Design the roller that follows the cam under each plunger of an injection pump. There are eight in a pump, so 12,000 a year.

It turns on a floating bronze bush, 14.96 mm outside and 16 mm long, between fork cheeks 16.2 mm apart. The fork's roof is 11.5 mm from the pin axis. The whole follower is put in through a 28 mm bore whose axis crosses the pin at right angles, so nothing may reach past 14 mm from that axis. The cam is 15 mm wide, of case-hardened steel. While fuel is pumped, its flat flank pushes with up to 10.2 kN; on the 9 mm nose there is normally only the 260 N return spring. Engine oil wets everything. The shaft reaches 1,400 rpm.

Contact stress decides the material and asks for the largest diameter that fits. At 22 mm the roller clears the fork's roof by 0.5 mm, and its chamfered corners lie 13.4 mm from the bore's axis, inside the 14 mm allowed.

It is 16 mm wide, which leaves 0.2 mm of side play in the fork. Chamfers 0.6 mm long keep the edges from digging into the cam and leave 14.8 mm of straight track. On the flat flank, 10.2 kN then gives about 1,520 MPa. That calls for through-hardened bearing steel, 100Cr6.

The bore is 15 mm, 0.04 mm over the bush, so the bush can float on an oil film. The wall is 3.5 mm. Rollers are turned, hardened, then ground inside and out, since both surfaces run.

The model, in CadQuery:

```python
"""Roller."""

import cadquery as cq

ROLLER_D = 22
ROLLER_W = 16
ROLLER_BUSH_D = 15

result = (
    cq.Workplane("XZ")
    .moveTo(ROLLER_BUSH_D / 2, 0)
    .lineTo((ROLLER_D - 0.6) / 2, 0)
    .lineTo(ROLLER_D / 2, 0.6)
    .lineTo(ROLLER_D / 2, ROLLER_W - 0.6)
    .lineTo((ROLLER_D - 0.6) / 2, ROLLER_W)
    .lineTo(ROLLER_BUSH_D / 2, ROLLER_W)
    .close()
    .revolve(360, (0, 0, 0), (0, 1, 0))
)
```
